This gear sits on a servo motor's shaft and drives the first axis of a robot, at up to 2,900 rpm and 17 N m peak, in grease. Measured from the motor's flange, the shaft is 35 mm long and 22 mm thick, with a 6 by 6 by 25 mm key and an M6 thread, 15 mm deep, in its end. The mating gear has 69 teeth of module 2 and 20° pressure angle. Its axis lies 87 mm to the side, and its teeth stand from 59 to 77 mm from the flange, well past the shaft's end. The gear is lowered with the motor through a cast hole, 48 mm across at its narrow part and closed at 83 mm. It must not creep along the shaft. The yearly need is 300.

The 87 mm between the axes leaves 18 teeth: 2 × (18 + 69)/2 = 87. At peak the teeth carry 17/0.018 = 944 N. The contact pressure is then about 640 MPa, too much for long life in soft steel, so the gear is 16MnCr5, case-hardened to 60 HRC.

The teeth run from 55 to 80 mm and overlap the mating gear by 3 and 4 mm. Their tips measure 40 mm and pass the 48 mm hole. A 36 mm sleeve grips the shaft and leaves 4.2 mm over the keyway. Between sleeve and teeth, a 30 mm neck lies below the 31 mm root circle and lets the hob run out.

An M6 x 50 screw enters from the toothed end and pulls the gear against the shaft's end. Its head is sunk 7 mm, so it stays clear of the closed hole. Each tooth is 0.04 mm thin for backlash. The blank is turned and slotted before hobbing, and bore and tooth flanks are ground after hardening.

The model, in CadQuery:

```python
"""Pinion."""

import math
import cadquery as cq

LEAD = 0.8  # lead-in of seats and spigots
SHAFT, SHAFT_LENGTH = 22, 35  # of the motor
KEY_WIDE, KEY_DEEP = 6, 2.8  # DIN 6885: width, depth in hub
END_SCREW_HOLE = 6.6
END_SCREW_LENGTH, END_SCREW_IN = 50, 12  # holds a gear on its motor's shaft
GEAR_OFF_FLANGE = 6  # from a motor's flange to its gear's sleeve
DECK = 277  # height of the motor's flange above the robot's foot, as WHEEL_LOW is the mating gear's; the pinion's own z = 0 lies on that flange
MODULE = 2
PINION_TEETH = 18
BACKLASH = 0.04
WHEEL_LOW, WHEEL_FACE = 200, 18
PINION_SLEEVE, PINION_NECK = (36, -41), 30  # across and its lower end, from the motor's flange; the neck lets the hob run out
PINION_LOW, PINION_HIGH = WHEEL_LOW - 3 - DECK, WHEEL_LOW + WHEEL_FACE + 4 - DECK


def polar(r, degrees):
    return r * math.cos(math.radians(degrees)), r * math.sin(math.radians(degrees))


def sleeve_bore(end):
    """Inside of a gear on a motor's shaft, from its far end up: the end screw's seat and hole, the keyway's run-out and the bore."""
    r, floor, hole = SHAFT / 2, -SHAFT_LENGTH, END_SCREW_HOLE / 2
    seat_z = END_SCREW_IN - END_SCREW_LENGTH - SHAFT_LENGTH
    run_out = r + KEY_DEEP + 0.7
    return [(5.5, end), (5.5, seat_z), (hole, seat_z), (hole, floor), (run_out, floor), (run_out, floor + 3.15),
            (r, floor + 3.15), (r, -GEAR_OFF_FLANGE - LEAD), (r + LEAD, -GEAR_OFF_FLANGE)]


def pinion_profile():
    tip, (sleeve, step) = MODULE * (PINION_TEETH / 2 + 1), PINION_SLEEVE
    return sleeve_bore(PINION_LOW) + [
        (sleeve / 2 - LEAD, -GEAR_OFF_FLANGE), (sleeve / 2, -GEAR_OFF_FLANGE - LEAD), (sleeve / 2, step), (PINION_NECK / 2, step),
        (PINION_NECK / 2, PINION_HIGH), (tip, PINION_HIGH), (tip, PINION_LOW + 1.5), (tip - 1.5, PINION_LOW)]


def tooth_gaps(teeth, low, high):
    """A ring around involute teeth, 20 degrees; one tooth is centred on the x axis."""
    pitch, pressure = MODULE * teeth / 2, math.radians(20)
    base, root, tip = pitch * math.cos(pressure), pitch - 1.25 * MODULE, pitch + MODULE

    def half_tooth(r):
        roll = math.acos(min(base / r, 1))
        return math.degrees((math.pi * MODULE / 2 - BACKLASH) / (2 * pitch) + math.tan(pressure) - pressure - math.tan(roll) + roll)

    step = 360 / teeth
    radii = [base + (tip - base) * (k / 4) ** 1.5 for k in range(5)]
    foot = half_tooth(root)
    ring = (
        cq.Workplane("XY", origin=(0, 0, low))
        .circle(MODULE * (teeth / 2 + 2))
        .moveTo(*polar(root, -foot))
    )
    for middle in (k * step for k in range(teeth)):
        rising = [polar(r, middle - half_tooth(r)) for r in radii]
        falling = [polar(r, middle + half_tooth(r)) for r in reversed(radii)]
        ring = (
            ring.lineTo(*rising[0])
            .spline(rising[1:], includeCurrent=True)
            .threePointArc(polar(tip, middle), falling[0])
            .spline(falling[1:], includeCurrent=True)
            .lineTo(*polar(root, middle + foot))
            .threePointArc(polar(root, middle + step / 2), polar(root, middle + step - foot))
        )
    return ring.close().extrude(high - low)


def hub_keyway(low, high):
    return (
        cq.Workplane("XY", origin=(0, 0, low))
        .box(SHAFT / 2 + KEY_DEEP, KEY_WIDE, high - low, centered=(False, True, False))
    )


pinion = (
    cq.Workplane("XZ")
    .polyline(pinion_profile())
    .close()
    .revolve(360, (0, 0, 0), (0, 1, 0))
    .cut(tooth_gaps(PINION_TEETH, PINION_LOW, PINION_HIGH))
    .cut(hub_keyway(1 - SHAFT_LENGTH, 0))
)

result = pinion
```
